- Needed: 2,000 a year, for the tail of a cable tube in a robot joint.
- It clamps a thin ball bearing (30 x 37 x 4 mm) and a magnetic encoder ring below it against a shoulder of the tube.
- Tube: aluminium, 30 mm outside, M30 x 0.5 thread. It ends 3 mm above the bearing; its thread stops 0.5 mm above the bearing, in a relief groove.
- Only the bearing's inner ring turns with the tube. The outer ring and the plate round it stand still and must not be touched.
- Room: a read head stands at 19.5 mm radius. A circuit board lies 5 mm above the bearing.
- It is tightened from above, with the tube's end open for cables.
- Light clamping load, up to 120°/s, dry.

An aluminium nut could seize on the aluminium tube. Brass avoids that, and it turns cleanly with a fine thread.

The nut is 3 mm high, so it ends flush with the tube and stays 2 mm under the board. At 36 mm across it clears the read head by 1.5 mm.

Its underside is stepped. A nose 32 mm across and 0.5 mm high presses on the bearing's inner ring. The rest of the nut stays 0.5 mm above the fixed outer ring.

A hexagon 34 mm across its flats would measure 39.3 mm over its corners and strike the read head. Two flats, 34 mm apart, are milled into the upper 1.4 mm, where a thin open spanner reaches them from above. Below them the nut stays round. The bore carries thread over its whole height, six turns of 0.5 mm pitch. Five of them engage, since the lowest lies over the tube's relief groove.

The part in CadQuery (millimetres):

```python
"""Shoulder tube nut."""

import cadquery as cq

BREAK = 0.3  # broken edge
NUT_HIGH = 3
NUT_FLAT = 1.4
NUT_WALL = 3

# z runs from the housing's front face toward the cap. Round sizes are radii.
tail = 15
tail_r = 18.5  # outside of its bearing
nut_z = 120.5
tube_end = nut_z + NUT_HIGH


def tube_nut_profile(bore):
    """Its nose bears on the bearing's inner ring only."""
    nose, r, z = tail + 1, tail + NUT_WALL, nut_z
    return [(bore, z), (nose, z), (nose, z + 0.5), (r, z + 0.5),
            (r, tube_end - BREAK), (r - BREAK, tube_end), (bore, tube_end)]


nut_flat = tail + NUT_WALL - 1

nut = cq.Workplane("XZ").polyline(tube_nut_profile(tail)).close().revolve(360, (0, 0, 0), (0, 1, 0))

# spanner flats
flats = (
    cq.Workplane("XY", origin=(0, 0, tube_end))
    .rarray(2 * nut_flat + NUT_WALL, 1, 2, 1)
    .rect(NUT_WALL, 2 * tail_r)
    .extrude(-NUT_FLAT)
)

result = nut.cut(flats)
```
